After winding, the wires in a motor's stator slots must be kept from coming out of the slot's mouth and from touching the steel there. The mouth is 2.4 mm wide and opens into the bore 28 mm from the axis, where a rotor turns and nothing may protrude; behind it, past edges rounded to 0.3 mm, the slot starts at 29.2 mm, 5.4 mm wide and widening by 10° a side, and is lined with 0.25 mm film whose edges end at 29.5 mm. The stack is 50 mm long, the winding runs at 145 °C on a 600 V link, the surface path from wire to steel should be at least 4 mm, and 180,000 are needed a year.

A flat strip across the slot would close it, but would leave wire and steel only a film's edge apart. I make the closure a U that sits inside the liner like a cap, with its back toward the mouth.

Its legs reach out to 34 mm from the axis, while the liner ends at 29.5. A surface path must run down that lap and round the liner's edge: about 4.8 mm, against the 4 asked.

The film is PPSU, which stands 180 °C. At 0.38 mm it is thicker than the liner, because it bridges the open mouth and takes the push of the wires. The round back peaks 28.8 mm from the axis, 0.8 mm short of the bore. Pieces are die-cut, rolled hot to shape and 58 mm long, 4 mm past the stack at each end. There the surface path runs over the wedge's edge and back to the stack: 0.38 + 4 = 4.4 mm, where 3 mm standing out would give only 3.4 against the 4 asked.

The liner's edge needs the same, so I ask its designer for 58 mm too, which gives 0.25 + 4 = 4.25 mm. Of the coils' designer I ask that the end turns' underside be formed 1 mm further from the stack where it crosses the strips, at 4.5 mm instead of 3.5. Their outer side stays where it is, as the front bearing's retainer is only 3 mm away.

The part in FreeCAD (millimetres):

```python
"""Slot wedge. Closes the slot like a cap inside the liner, which leaves 4.8 of creepage from wire to iron within the slot, and 4.4 at the wedge's ends."""

import math
import FreeCAD as App
import Part
from FreeCAD import Vector

SHEET, SHEETS = 0.5, 100
STACK = SHEET * SHEETS
SLOTS, TOOTH = 18, 4.8
SLOT_PITCH = 360 / SLOTS
LINER, STRIP_OUT = 0.25, 4  # liner and wedge stand out of the stack by so much, for 4 of creepage round their ends
STRIP_LENGTH = STACK + 2 * STRIP_OUT
WEDGE_THICK, WEDGE_CENTRE, WEDGE_END = 0.38, 31.7, 34  # a U, whose straight legs lie on the liner for 2.8
WEDGE_R = WEDGE_CENTRE * math.sin(math.pi / SLOTS) - TOOTH / 2 - LINER


def polar(radius, angle):
    return radius * math.cos(math.radians(angle)), radius * math.sin(math.radians(angle))


def slot_half_width(x, inset=0):
    """Half a slot's width at x from the axis: the teeth have parallel sides."""
    half_pitch = math.radians(SLOT_PITCH / 2)
    return x * math.tan(half_pitch) - (TOOTH / 2 + inset) / math.cos(half_pitch)


def wedge_room(inset):
    """The slot as far as the wedge's legs reach, less an inset on its sides, and rounded toward its mouth."""
    radius, half = WEDGE_R + LINER - inset, slot_half_width(WEDGE_END, inset)
    x, y = polar(radius, 90 + SLOT_PITCH / 2)
    x += WEDGE_CENTRE
    legs = Part.makePolygon([Vector(x, y, 0), Vector(WEDGE_END, half, 0), Vector(WEDGE_END, -half, 0), Vector(x, -y, 0)])
    arc = Part.Arc(Vector(x, -y, 0), Vector(WEDGE_CENTRE - radius, 0, 0), Vector(x, y, 0)).toShape()
    return Part.Face(Part.Wire(legs.Edges + [arc]))


profile = wedge_room(LINER).cut(wedge_room(LINER + WEDGE_THICK))
profile.translate(Vector(0, 0, -STRIP_LENGTH / 2))
wedge = profile.extrude(Vector(0, 0, STRIP_LENGTH))

result = wedge
Part.show(result)
```
